- Datum: table under mid-body; x to tail, y right, z up, mm. Outlines are radii every 22.5°, nose to tail.
- Back of a small vibrating toy crab; carries its solar cell and motor.
- Belly shell: joint at z 17.5, outline 16.3/16.9/17.9/18.3/17.9/17.2/16.5/15.8/15.3; posts 1.4 × 2.4 from z 17 at (−11.6, ±7.9), z 15.4 at (5.1, ±12.7).
- Clear cover: seat z 22.4, falling 8.5° aft, outline 13.4/13.7/14/13.8/14.1/15/15.5/14.9/14.4; pegs 1.3 × 1.5 at (−12.3, 0), (13.3, 0), (2.4, ±13.4).
- Cell 14 × 18.4, stack 0.7; ribbons go down at x −7 and 8, y −7.6. Two 0.5 leads.
- Motor 6 × 12, axis z 15, front x −1.1; shakes with 0.18 N.
- Hold down: rubber bars at x −9 and 7, tops z 12.1 (ends 13); claw necks at x −1.5, y ±16, tops z 15.8, falling 15.5° aft; their keys, 6.8 × 1.2 at y ±14.5, tops z 16; leg tabs round the rear posts, tops z 15.4.
- Eye plugs 3.8 × 3.5 on the joint, y ±3.8.
- Falls: 0.1 J. 100,000 yearly.

The motor's shaking must reach the feet undamped, so the can is held by this shell directly. Two 1 mm ribs, at x 1 and 7, have a bed 6.1 mm wide that flares open downward: the can drops in and is glued. A lip behind it fixes its place along the shaft.

The claws' keys have a room each, from y 13.8 to 15.2 on either side. A single cut right across the shell would take the lower 2.6 mm off the front rib, which would then end at z 16.1, above the can's axis. With the cut left out between y −13.8 and 13.8, the front rib reaches down to z 13.5 and has the whole bed, as the rear one does.

The rear rib runs on down to the rubber bar and squeezes it by 0.15 mm. Three more ribs do the same at the front.

I mould it in ABS with 1.2 mm walls. A well 1.4 mm deep takes the 0.7 mm cell stack below the cover's seat, with two 1.4 mm holes for the ribbons. A slotted fork, in which both leads are glued, keeps the shaking off their solder joints.

The posts press into six-sided holes, 1.3 mm across flats. Their bosses stop 0.1 mm short of the belly's shoulders at the front and of the legs' tabs at the rear, so the outer joint closes first. Cover holes are 1.5 mm, which leaves room for glue.

CAD program (build123d, mm):

```python
"""Upper shell."""

import functools
import math
from build123d import *

WALL = 1.2
DRAFT = 1
PLAY = 0.1  # a side: the scatter of a moulding, filled with cement
CRUSH = 0.1  # by which a round pin is larger than the flats of its six-sided hole
LEAD_IN = 0.3
REVEAL, REVEAL_DEPTH = 0.15, 0.3  # the fine groove along each seam
SEAM_Z = 17.5
SEAM = (16.3, 16.9, 17.9, 18.3, 17.9, 17.2, 16.5, 15.8, 15.3)
RIM = (13.4, 13.7, 14.0, 13.8, 14.1, 15.0, 15.5, 14.9, 14.4)
WINDOW = (11.0, 11.6, 12.0, 11.3, 11.3, 12.0, 12.7, 12.2, 11.7)
SEAT_Z = 22.4  # the dome's seat over the middle of the body
SEAT_TILT = 8.5  # it falls toward the tail
SEAT_MARGIN = 0.3
BACK_FULLNESS = 3.2
WELL_DEPTH, WELL_GROW = 1.4, 0.2
BELLY_Z = 9.5
PEG_D = 1.3
PEG_L = 1.5
PEG_BOSS_D = 3.4
PEGS = ((-12.3, 0), (13.3, 0), (2.4, 13.4), (2.4, -13.4))
CELL_X = 0.5
CELL_L = 14
BUSBAR_Y = -7.6
LEAD_HOLE_D = 1.4
PLUS_HOLE, MINUS_HOLE = ((CELL_X + end * (CELL_L + 1) / 2, BUSBAR_Y) for end in (-1, 1))  # one at each end of the busbar
CLAW_Z, CLAW_TILT = 13.5, 15.5
ARM_X, ARM_ROOT_Y = -1.6, 16.6
NECK_W, NECK_H, NECK_L, NECK_LEAN = 5.4, 1.9, 1.5, 22  # six-sided, so that the claw can't turn
KEY_W = 6.8
KEY_T = 1.2
KEY_Z = 11.6
KEY_H = 4.4
TONGUE_T, TONGUE_L, TONGUE_PITCH = 1.0, 2.2, 2.6
HUB = (-1, 1.5)  # centre of the arc on which the legs leave the body
WEB_FROM, WEB_TO = 25, 69
WEB = ((13.0, 14.9, 16.9), (14.4, 14.7, 17.3), (SEAM_Z - PLAY, 15.1, 16.4))  # height, inner and outer radius
TAB_T = 2.4
POST_D, POST_L, POST_BOSS_D = 1.4, 2.4, 3.5
POST_R = 12.7
POST_SPREAD = 14.5
FRONT_POST, FRONT_POST_Z = (-11.6, 7.9), 17
ARCH_Y, ARCH_W, ARCH_H = 3.8, 4, 3.6  # each stalk stands on a plug that fills an arch in the nose
PLUG_BACK_X = -13.3
ROWS = (-9, 7)
BAR_H = 2.6
SQUEEZE = 0.15  # by which the back's ribs press the bars down, since play would swallow the shaking
CLAMP_L, END_CLAMP_Y, END_CLAMP_L = 9, 11.3, 2
MOTOR_D, MOTOR_L, MOTOR_X, MOTOR_Z = 6, 12, -1.1, 15
RIB_T = 1
SADDLE_X, SADDLE_Z, SADDLE_W, SADDLE_PLAY, SADDLE_FLARE = 1, 13.5, 8.6, 0.05, 3
STOP_W, STOP_Z = 3, 16.8  # the lip behind the can that keeps the weight in its place
LEAD_D = 0.5
FORK, FORK_T, FORK_SLOT, FORK_DEPTH = (3.8, -5.8, 16.8), 1.0, 1.2, 1.0  # the leads lie side by side in it
SLOPE = math.tan(math.radians(SEAT_TILT))
BAR_TOP = BELLY_Z + BAR_H
KEEL_TOP = WEB[0][0]
KEY_Y = ARM_ROOT_Y - NECK_L - KEY_T / 2
TAB_TOP = WEB[0][0] + TAB_T
WEB_MID = (WEB_FROM + WEB_TO) / 2
LEG_PINS = [(HUB[0] + POST_R * math.cos(t), HUB[1] + POST_R * math.sin(t)) for t in map(math.radians, (WEB_MID - POST_SPREAD, WEB_MID + POST_SPREAD))]
POSTS = [(x, side * y, z) for (x, y), z in ((FRONT_POST, FRONT_POST_Z), (LEG_PINS[1], TAB_TOP)) for side in (1, -1)]
CLAW_PLACE = Location((0, 0, CLAW_Z), (0, CLAW_TILT, 0))
FLOOR_PLACE = Location((0, 0, SEAT_Z - WELL_DEPTH), (0, SEAT_TILT, 0))
SOCKET_Y = ARM_ROOT_Y - PLAY
ARM_CENTRE = (CLAW_PLACE * Location((ARM_X, 0, 0))).position


def ring(radii, z, slope=0.0, grow=0.0, share=1.0, shift=0.0):
    """A section of the body: the outline grown by grow and scaled by share, at height z, falling toward the tail by slope."""
    points = []
    for k, r in enumerate((*radii[::-1], *radii[1:-1])):
        x, y = ((r + grow) * share * f(k * math.pi / 8) for f in (math.cos, math.sin))
        points.append(Vector(x + shift, y, z - slope * (x + shift)))
    return Face(Wire([Edge.make_spline(points, periodic=True, parameters=list(range(len(points) + 1)))]))


def seat_z(x):
    return SEAT_Z - SLOPE * x


def press_hole(pin_d, depth):
    """The hole for a pressed pin, upward from its lead-in. The pin crushes the six flats; the corners take the cement and spare the boss."""
    r = (pin_d - CRUSH) / 2
    with BuildPart() as hole:
        with BuildSketch():
            RegularPolygon(r, 6, major_radius=False)
        extrude(amount=depth)
        Cone(r + LEAD_IN, r - LEAD_IN, 2 * LEAD_IN, align=(Align.CENTER, Align.CENTER, Align.MIN))
    return hole.part


def both_sides(shape):
    return [shape, shape.mirror(Plane.XZ)]


@functools.cache
def back(wall=0.0):
    """The back from the seam up to the dome's seat; with wall, the room under it."""
    sections = []
    for f in (0, 0.2, 0.4, 0.55, 0.7, 0.85, 1):
        rise = f * (1 - wall / (SEAT_Z - SEAM_Z))
        drawn_in = 0.08 * rise + 0.92 * rise ** BACK_FULLNESS
        radii = [s + (r + SEAT_MARGIN - s) * drawn_in - wall * (1 + rise ** 3 * (s - r) / 8) for s, r in zip(SEAM, RIM)]
        sections.append(ring(radii, SEAM_Z + f * (SEAT_Z - wall - SEAM_Z), SLOPE * f))
    with BuildPart() as skin:
        loft(sections)
    return skin.part


@functools.cache
def well(wall=0.0):
    """The cell's well; with wall, its outside under the back."""
    with BuildPart() as tub:
        loft([ring(WINDOW, SEAT_Z - WELL_DEPTH - wall, SLOPE, WELL_GROW + 0.8 * wall), ring(WINDOW, SEAT_Z + 0.5, SLOPE, WELL_GROW + 0.1 + 0.8 * wall)])
    return tub.part


@functools.cache
def eye_arch(play, back_x):
    """The outline of the right eye's plug, grown by play and open toward the seam, from before the nose back to back_x."""
    with BuildPart() as arch:
        with BuildSketch(Plane.YZ.offset(back_x)):
            with Locations((ARCH_Y, SEAM_Z)):
                SlotOverall(2 * (ARCH_H - PLAY + play), ARCH_W - 2 * (PLAY - play), rotation=90)
        extrude(amount=-SEAM[0] - 3 - back_x)
    return arch.part


def eye_notch():
    return eye_arch(PLAY, PLUG_BACK_X + PLAY)


@functools.cache
def lead_holes():
    with BuildPart() as holes:
        with Locations(*[(FLOOR_PLACE * Location(p)).position for p in (PLUS_HOLE, MINUS_HOLE)]):
            Cylinder(LEAD_HOLE_D / 2, 2 * WALL + 1)
    return holes.part


@functools.cache
def motor_bed():
    """The room of the motor's can, and the flared way into it from below."""
    half = MOTOR_D / 2 + SADDLE_PLAY
    flare = MOTOR_D * math.tan(math.radians(SADDLE_FLARE))
    with BuildPart() as bed:
        with BuildSketch(Plane.YZ.offset(MOTOR_X)):
            with BuildLine():
                ThreePointArc((half, MOTOR_Z), (0, MOTOR_Z + half), (-half, MOTOR_Z))
                Polyline((-half, MOTOR_Z), (-half - flare, MOTOR_Z - MOTOR_D), (half + flare, MOTOR_Z - MOTOR_D), (half, MOTOR_Z))
            make_face()
        extrude(amount=MOTOR_L, dir=(1, 0, 0))
    return bed.part


def above_seam():
    return Solid.make_box(60, 60, 20, Plane((-30, -30, SEAM_Z + 0.5)))


def neck_corners(play=0.0):
    half, high = NECK_W / 2 + play / math.cos(math.radians(NECK_LEAN)), NECK_H + play
    top = half - high * math.tan(math.radians(NECK_LEAN))
    return [(ARM_X + u, 0, w) for u, w in ((half, 0), (top, high), (-top, high), (-half, 0), (-top, -high), (top, -high))]


@functools.cache
def neck(play=0.0):
    """The six-sided root of the right claw, which lies in the belly's wall, below the seam."""
    with BuildPart() as root:
        with BuildSketch(Plane.XZ.offset(-ARM_ROOT_Y - 0.5)):
            Polygon(*[(u, w) for u, _, w in neck_corners(play)], align=None)
        extrude(amount=NECK_L + 0.5 + 2 * play, dir=(0, -1, 0))
    return root.part


with BuildPart() as fittings:  # what hangs under the back
    for x, y, z in POSTS:  # the bosses stop short, so that the seam closes first
        with BuildSketch(Plane.XY.offset(z + PLAY)):
            with Locations((x, y)):
                Circle(POST_BOSS_D / 2)
        extrude(amount=seat_z(x) - z, taper=-DRAFT)
    for x, y in PEGS:
        with BuildSketch(Plane.XY.offset(seat_z(x) - WELL_DEPTH - WALL + 0.3)):
            with Locations((x, y)):
                Circle(PEG_BOSS_D / 2)
        extrude(amount=WELL_DEPTH + WALL, taper=-DRAFT)
    for x, y, z, length in ((SADDLE_X, 0, SADDLE_Z, SADDLE_W),  # the motor's saddles; the rear one stands on the rear foot bar
                            (ROWS[1], 0, BAR_TOP - SQUEEZE, SADDLE_W),
                            (MOTOR_X + MOTOR_L + RIB_T / 2, 0, STOP_Z, STOP_W),  # its stop
                            (ROWS[0], 0, BAR_TOP - SQUEEZE, CLAMP_L),  # three ribs stand on the front foot bar
                            *((ROWS[0], side * END_CLAMP_Y, KEEL_TOP - SQUEEZE, END_CLAMP_L) for side in (1, -1))):
        with BuildSketch(Plane.XY.offset(z)):
            with Locations((x, y)):
                Rectangle(RIB_T, length)
        extrude(amount=seat_z(x) - z, taper=-DRAFT)
    add(motor_bed(), mode=Mode.SUBTRACT)
    with BuildSketch(Plane.XY.offset(ARM_CENTRE.Z + NECK_H - 0.7)):  # two tongues hold each claw's neck and key down
        with Locations((ARM_CENTRE.X + 0.5, 0)):
            with GridLocations(TONGUE_PITCH, 2 * SOCKET_Y - TONGUE_L - 0.4, 2, 2):
                Rectangle(TONGUE_T, TONGUE_L)
    extrude(amount=SEAT_Z - ARM_CENTRE.Z, taper=-DRAFT)
    with Locations(*[(ARM_CENTRE.X, side * KEY_Y, KEY_Z + PLAY) for side in (1, -1)]):  # a room for each key; one cut across would take the front saddle's bed
        Box(KEY_W, KEY_T + 2 * PLAY, KEY_H, align=(Align.CENTER, Align.CENTER, Align.MIN), mode=Mode.SUBTRACT)
    with BuildSketch(Plane.XY.offset(FORK[2] - FORK_DEPTH)):  # the fork that relieves the leads' solder joints
        with Locations(FORK[:2]):
            Rectangle(FORK_T, FORK_SLOT + 2 * FORK_T)
    extrude(amount=seat_z(FORK[0]) - FORK[2], taper=-DRAFT)
    with BuildSketch(Plane.YZ.offset(FORK[0])):
        with Locations((FORK[1], FORK[2] + LEAD_D)):
            Trapezoid(FORK_SLOT + 0.1, 2 * FORK_DEPTH, 90 - DRAFT, align=(Align.CENTER, Align.MAX))
    extrude(amount=FORK_T, both=True, mode=Mode.SUBTRACT)
with BuildPart() as shell:
    add(back())
    add(back(WALL) - well(WALL), mode=Mode.SUBTRACT)
    add(fittings.part - (above_seam() - back(WALL / 2)))
    add(well(), mode=Mode.SUBTRACT)
    # the groove of the seam
    extrude(ring(SEAM, SEAM_Z, grow=1) - ring(SEAM, SEAM_Z, grow=-REVEAL_DEPTH), amount=REVEAL, dir=(0, 0, 1), mode=Mode.SUBTRACT)
    add([*both_sides(eye_notch()), lead_holes(), *both_sides(neck(PLAY).moved(CLAW_PLACE))], mode=Mode.SUBTRACT)
    with Locations(*[(x, y, seat_z(x)) for x, y in PEGS]):  # holes for the dome's pegs
        Cylinder(PEG_D / 2 + PLAY, 2 * (PEG_L + 0.15), mode=Mode.SUBTRACT)
    with Locations(*[(x, y, z + PLAY) for x, y, z in POSTS]):  # the lower shell's posts are pressed into these holes
        add(press_hole(POST_D, POST_L + 0.3), mode=Mode.SUBTRACT)

result = shell.part
```
